- Seals a plastic vent frame to a coated sheet panel against splash and dust; the aim is IP54.
- Datum: centre of the vent.
- The panel's cut-out is 125 square.
- The frame's flange is 145.4 square. Snap catches hold it 1.0 off the panel, and have little force to spare.
- Slots through the flange, beside the catches, reach 64.1 from the centre lines. The seal must pass outside them.
- A louvre's skirt slides over the flange's edge, and nothing may bulge into its way.
- It must stay on the frame while that is snapped in.
- Room temperature up to 40 °C.
- 1,800 a year.

The catches leave a gap of 1.0, so foam 1.5 thick is squeezed by a third. That closes the coated sheet's unevenness, but only a soft foam does so without much push on the catches. The ring covers 143² - 131² = 3,288 mm²: at 12 kPa it pushes with 39 N, at the 50 kPa of a common closed-cell grade with 164 N.

The ring's width comes from its two neighbours. Its inside is 131 square, which passes 1.4 outside the flange's slots. Its outside is 143 square, 1.2 short of the flange's edge, so the squeezed foam has room to spread before it meets the louvre. That leaves a band 6 wide all round, with outer and inner corners rounded to 3.

The material is soft closed-cell EPDM foam, of at most 12 kPa when squeezed by a third, with an adhesive back, so it goes onto the frame first and both are fitted as one. A steel-rule die cuts inside and outside in one stroke; for a flat ring at this number, a moulded seal would only add a tool.

CAD program (FreeCAD, mm):

```python
"""Vent gasket."""

import FreeCAD as App
import Part
from FreeCAD import Vector

VENT_GASKET = (143, 131)
VENT_GASKET_R = 3
VENT_GASKET_T = 1.5


def pad(width, height, start, end, radius):
    box = Part.makeBox(width, height, end - start, Vector(-width / 2, -height / 2, start))
    corners = [e for e in box.Edges if abs(e.CenterOfMass.z - (start + end) / 2) < 1e-6]
    return box.makeFillet(radius, corners)


def make_vent_gasket():
    outside, inside = VENT_GASKET
    p = pad(outside, outside, 0, VENT_GASKET_T, radius=VENT_GASKET_R)
    return p.cut(pad(inside, inside, 0, VENT_GASKET_T, radius=VENT_GASKET_R))


result = make_vent_gasket()
Part.show(result)
```
